1,440 a year: a small fitting that joins the end of an upright cage strip to a flat ring, on a drone that bumps into walls.

Datum is the ring's top face and middle line, x outward. The ring is 10 mm wide and 2 mm thick, with two 2.7 mm holes on its middle line, 11 mm apart. The strip is 2 mm thick and stands on edge, square to the ring. It ends at x = 5.5, its upper edge is 1.5 mm above the datum, and it is 8 or 10 mm deep. It has a 2.7 mm hole at x = 14, 3 mm below the datum.

The strip must slide in from outside and come out again for repair, with one tool. Near the ground there are only 10 mm below the datum. Lifting the craft puts 50 N upward on the ring, at worst right at one fitting. Damp, dusty air.

This number repays a simple mould, and glass-filled nylon stands knocks. A pad of 10 × 21 mm lies on the ring, 3.5 mm thick, with its two screw heads sunk 1.5 mm. From it a fork reaches out to x = 20, with cheeks of about 2 mm either side of a 2.2 mm slot.

The slot is open below and outward, under a 1.8 mm roof, so the strip slides in and the mould still pulls straight. The walls have 0.6° of draft. Only the cross hole lies across the pull, so it is drilled afterwards.

Beside that hole, 5.2 mm pockets take the screw's head on one side and key a nut on the other, so one key undoes the joint. The cheeks reach 7 mm down, inside the room near the ground.

The weakest place is the neck between pad and fork. There 50 N at about 5 mm gives roughly 25 MPa, about a quarter of what this nylon bears when damp.

The model, in build123d:

```python
"""Rim tee."""

from math import radians, tan
from build123d import *

CAGE_T = 2
SLOT_PLAY, MOULD_PLAY, LEAD_IN = 0.3, 0.2, 0.5
M25_HOLE = 2.7
RIM_W = 10
TEE_H, TEE_L, TEE_PITCH, TEE_CHEEK, TEE_ROOF, TEE_DROP = 3.5, 20, 11, 2, 1.8, 7
TEE_BOLT, TEE_SINK_D, TEE_SINK, TEE_BOSS = (14, -3), 5, 1.5, (1.4, 1.4)
NUT_POCKET = 5.2
DRAFT = 0.6
TEE_W = CAGE_T + SLOT_PLAY + 2 * TEE_CHEEK


def moulded_tee():
    """Its pad lies on a rim at z = 0; a rib's end slides into its fork from +x."""
    butt, lean = RIM_W / 2 + MOULD_PLAY, tan(radians(DRAFT))
    with BuildPart() as tee:
        with BuildSketch(Plane.XY.offset(TEE_H)) as plan:
            RectangleRounded(RIM_W, TEE_PITCH + RIM_W, 4)
            Rectangle(TEE_L, TEE_W + 2 * lean * (TEE_H - TEE_BOLT[1]), align=(Align.MIN, Align.CENTER))
            fillet(plan.vertices().filter_by_position(Axis.X, butt - 0.2, butt).filter_by_position(Axis.Y, -TEE_W / 2 - 0.5, TEE_W / 2 + 0.5), 2)
            with Locations((TEE_BOLT[0], 0)):
                RectangleRounded(NUT_POCKET + 2 * TEE_BOSS[0], TEE_W + 2 * TEE_BOSS[1], 0.8)
        extrude(amount=-TEE_H - TEE_DROP, taper=DRAFT)
        with BuildSketch(Plane.XZ):  # room for the rim
            Polygon((-RIM_W, 0), (butt, 0), (butt + lean * TEE_H * 3, -TEE_H * 3), (-RIM_W, -TEE_H * 3), align=None)
        extrude(amount=TEE_L, both=True, mode=Mode.SUBTRACT)
        with BuildSketch(Plane.XY.offset(TEE_H - TEE_ROOF)), Locations((butt - 0.4, 0)):  # slot for the rib
            Rectangle(TEE_L, CAGE_T + MOULD_PLAY, align=(Align.MIN, Align.CENTER))
        extrude(amount=-TEE_H - TEE_DROP, taper=-DRAFT, mode=Mode.SUBTRACT)
        pocket_from = TEE_W / 2 + lean * (TEE_H - TEE_ROOF - TEE_BOLT[1])
        with BuildSketch(Plane.XY.offset(TEE_H - TEE_ROOF)), Locations((TEE_BOLT[0], 0)):  # one pocket takes the cross screw's head, the other keys its nut
            with GridLocations(0, 2 * pocket_from + NUT_POCKET, 1, 2):
                Rectangle(NUT_POCKET, NUT_POCKET)
        extrude(amount=-TEE_H - TEE_DROP, taper=-DRAFT, mode=Mode.SUBTRACT)
        chamfer(tee.edges().sort_by_distance((TEE_L, 0, -TEE_DROP / 2))[:2], LEAD_IN)
        with Locations([(0, side * TEE_PITCH / 2, TEE_H) for side in (-1, 1)]):
            CounterBoreHole(M25_HOLE / 2, TEE_SINK_D / 2, TEE_SINK)
    return tee.part


blank = moulded_tee()
with BuildPart() as tee:
    add(blank)
    with Locations(Plane.XZ), Locations(TEE_BOLT):
        Hole(M25_HOLE / 2)

result = tee.part
```
